This piece joins a soil testing rig's chuck and its motor into one unit on the head's beam. The datum is the rod's axis; positions are forwards (+) or back (-), then sideways.

- Chuck: 69.95 mm spigot at the datum, four M6 on an 82 mm circle.
- Motor pedestal: 69.95 mm spigot at -141, four M6 on 140 mm. A chain joins both below and pulls them together with 2.3 kN.
- Beam: opening from -188 to +84, 172 mm wide. M8 fixings at -180 and +23, 106 each side. Dowels of 6 mm at -148, 106 right, and at +70, 106 left.
- Guard feet: M6 at -10 and +45, 81 each side.
- Turn sensor: M12 at -45, 51 left.
- Two carry handles, M6, 96 mm between screws, centred at -65, 106 each side.
- Rod load: 2,600 N down, 1,000 N up.
- Outdoors. 60 a year.

The chain has to find its two axes 141 mm apart, so both 70 mm bores belong in one piece and are milled in one setting. I use 12 mm S235 plate, 292 x 240 mm, which overlaps the beam's opening on all sides.

The rod's pull presses the plate onto the opening's edges. As a strip across 172 mm it bends by 2,600 x 0.172 / 4 = 112 N m. A strip 162 mm wide, less the bore, leaves 92 x 12² / 6 = 2,208 mm³, so 51 MPa. The chuck's flange makes the true figure lower.

One dowel has a round 6.1 mm hole. The other has a slot that points along the line between them, which takes up any error in their distance without letting the plate turn.

Pedestal and guard screw into threads in the plate, so no nuts hang near the chain. The handles' screws are countersunk from below, because that face lies on the beam.

CAD program (build123d, mm):

```python
"""Spindle plate. The rod's axis, the brief's datum, stands at x = 260, y = 0; x runs forwards, y to the left, and z = 0 is the face on the beam."""

from math import atan2, cos, degrees, radians, sin, tan
from build123d import *

X = Vector(1, 0, 0)
Z = Vector(0, 0, 1)
SIDES = (-1, 1)  # right, left


def polar(r, angle, centre=(0, 0)):
    return centre[0] + r * cos(radians(angle)), centre[1] + r * sin(radians(angle))


def circle_of(d, count, first=45, centre=(0, 0)):
    return [polar(d / 2, first + 360 * k / count, centre) for k in range(count)]


def corners_of(length, width, centre=(0, 0)):
    return [(centre[0] + a * length / 2, centre[1] + b * width / 2) for a, b in ((-1, -1), (1, -1), (1, 1), (-1, 1))]


spindle_knob_x = 283
knob_y = 106
handle_span = 96
rod_x = 260
drive_centres = 141
turn_x = rod_x - drive_centres
housing_screws = circle_of(82, 4)
pedestal_screws = circle_of(140, 4)
counter_r = 68
counter_at = polar(counter_r, 131, (rod_x, 0))
spindle_bolts, spindle_dowels = [(80, s * knob_y) for s in SIDES], [(112, -knob_y), (330, knob_y)]
dowel_angle = degrees(atan2(2 * knob_y, spindle_dowels[1][0] - spindle_dowels[0][0]))
dowel_slot = [polar(s * 1.5, dowel_angle, spindle_dowels[0]) for s in SIDES]
lift_handle_x = 195
hoop_y = 81
hoop_screws = [(x, s * hoop_y) for s in SIDES for x in (250, 305)]


def at(x=0, y=0, z=0, up=Z, spin=0):
    """A place whose own z points along up. Upright places keep their own y pointing to the sky."""
    up = Vector(up)
    return Plane((x, y, z), x_dir=X if abs(up.Z) > 0.99 else Z.cross(up), z_dir=up).location * Rot(0, 0, spin)


def blended(points, radii, closed):
    """A line through points, with its corners rounded to these radii."""
    points, turns = [Vector(p) for p in points], []
    for k, (b, radius) in enumerate(zip(points, radii)):
        if radius:
            u, v = (points[k - 1] - b).normalized(), (points[(k + 1) % len(points)] - b).normalized()
            half = radians(u.get_angle(v)) / 2
            turns.append([b + u * (radius / tan(half)), b + (u + v).normalized() * (radius / sin(half) - radius), b + v * (radius / tan(half))])
        else:
            turns.append([b])
    edges = []
    for turn, following in zip(turns, turns[1:] + turns[:closed]):
        if len(turn) == 3:
            edges.append(Edge.make_three_point_arc(*turn))
        if (following[0] - turn[-1]).length > 1e-6:
            edges.append(Edge.make_line(turn[-1], following[0]))
    return Wire(edges)


def outline(corners, plane=Plane.XY):
    """A sketch through corners (x, y) or (x, y, radius)."""
    if sum(a[0] * b[1] - a[1] * b[0] for a, b in zip(corners, corners[1:] + corners[:1])) < 0:
        corners = corners[::-1]
    return plane * Face(blended([c[:2] for c in corners], [sum(c[2:]) for c in corners], closed=True))


def rectangle(length, width, radius=0, centre=(0, 0), plane=Plane.XY):
    return outline([(*c, radius) for c in corners_of(length, width, centre)], plane)


def slot(a, b, width, plane=Plane.XY):
    with BuildSketch(plane) as sketch:
        SlotCenterPoint(((a[0] + b[0]) / 2, (a[1] + b[1]) / 2), b, width)
    return sketch.sketch


def boss(d, low, high, spots=((0, 0),), plane=Plane.XY, mode=Mode.ADD):
    with Locations(*[plane.location * Pos(*spot, (low + high) / 2) for spot in spots]):
        Cylinder(d / 2, abs(high - low), mode=mode)


def bore(d, low, high, spots=((0, 0),), plane=Plane.XY):
    boss(d, low, high, spots, plane, Mode.SUBTRACT)


def cut(sketch, amount):
    extrude(Sketch(sketch) if isinstance(sketch, list) else sketch, amount, mode=Mode.SUBTRACT)


with BuildPart() as part:
    extrude(rectangle(292, 240, 10, (206, 0)), 12)
    bore(70, 0, 12, [(rod_x, 0), (turn_x, 0)])
    bore(6.6, 0, 12, [(rod_x + x, y) for x, y in housing_screws])
    bore(9, 0, 12, spindle_bolts + [(spindle_knob_x, s * knob_y) for s in SIDES])
    bore(6.1, 0, 12, spindle_dowels[1:])
    cut(slot(*dowel_slot, 6.1), 12)  # it takes up any error in the dowels' pitch
    bore(6, 0, 12, hoop_screws + [(turn_x + x, y) for x, y in pedestal_screws])
    bore(12, 0, 12, [counter_at])
    with Locations(*[at(x, y, 0, -Z) for x, y in corners_of(handle_span, 2 * knob_y, (lift_handle_x, 0))]):
        CounterSinkHole(3.2, 6.72, 12, 90)

result = part.part
```
